Background: four stainless screws, M10 × 1, raise and lower the platen of a manual probe station. Each turns in a nut that sits on an aluminium lift bar.

- The bar is 12 mm thick, with a 15.5 mm hole for the nut. Its nearest edge runs 15 mm from the hole's axis.
- The nut's top must stand 10 mm above the bar.
- The screw enters from above.
- One of the four screws has stops that meet the nut: a 14 mm collar above and a 12 mm washer below, with 54 mm between their faces. They must allow 40 mm of travel.
- At the lowest setting a pulley 16 mm across comes within 2 mm of the nut's top.
- The nut must find its own place sideways on the screw before it is fixed.
- Loads: about 80 N downward; 2 N m of torque when the knob is forced against a stop.
- Greased by hand once a year.
- 240 a year.

Stainless screws tend to seize in stainless nuts, so the nut is phosphor bronze, turned and tapped from bar.

Its length follows from the stops: 54 − 40 = 14 mm. Ten of these form a flange that stands on the bar and brings the top to its height. The other four are a 15 mm spigot in the bar's 15.5 mm hole. That leaves 0.25 mm all round, and the fixing holes leave 0.2 mm, so the nut can settle on its screw before it is tightened.

The flange is 30 mm across, flush with the bar's edge. Two M3 screws hold it, 11.5 mm either side of the axis and set along the bar, where there is metal for their threads. Their 5.5 mm heads begin 8.75 mm from the axis, outside both the collar and the pulley. At 2 N m each takes 2000 / 23 = 87 N sideways.

A 0.4 mm chamfer at the top of the thread leads the jack screw in.

The model, in build123d:

```python
"""Jack nut, about its axis: z = 0 is its top, 10 above the bar, and y runs along the bar. The heights among the constants count from the bench."""

from build123d import *

SIDES = (1, -1)  # either way along the bar
CLEARANCE = {2: 2.4, 2.5: 2.9, 3: 3.4, 4: 4.5, 5: 5.5, 6: 6.6}
BEARING = {"608": (8, 22, 7, 12.5), "625": (5, 16, 5, 8.5), "F686": (6, 13, 5, 8), "6804": (20, 32, 7, 23.8)}
PLATEN_Z = 175
SHAFT_Z = 110
CAM_R = 17
ROLLER_Z = SHAFT_Z + CAM_R + BEARING["625"][1] / 2
BAR_T = 12
BAR_TOP = ROLLER_Z + BAR_T / 2
HEIGHT_RANGE = (-5, 35)
JACK_D = 10
JACK_COLLAR_H = 2
PULLEY_L = 16
PULLEY_Z = PLATEN_Z - 1 - PULLEY_L
JACK_NUT_Z = PULLEY_Z - JACK_COLLAR_H + HEIGHT_RANGE[0]  # its top, on which the collar stops
JACK_NUT_D, JACK_NUT_L, JACK_FLANGE_D, JACK_BOLT, JACK_LEAD_IN = 15, 14, 30, 11.5, 0.4


def rod(d, z0, z1, mode=Mode.ADD):
    with Locations((0, 0, (z0 + z1) / 2)):
        Cylinder(d / 2, z1 - z0, mode=mode)


def drilled(d, depth, places):
    with Locations(*places):
        rod(d, -depth, 0, Mode.SUBTRACT)


flange = JACK_NUT_Z - BAR_TOP
with BuildPart() as nut:
    rod(JACK_FLANGE_D, -flange, 0)
    rod(JACK_NUT_D, -JACK_NUT_L, 0)
    rod(JACK_D, -JACK_NUT_L, 0, Mode.SUBTRACT)
    chamfer(nut.faces().sort_by(Axis.Z)[-1].inner_wires()[0].edges(), JACK_LEAD_IN)
    drilled(CLEARANCE[3], flange, [Pos(0, side * JACK_BOLT) for side in SIDES])

result = nut.part
```
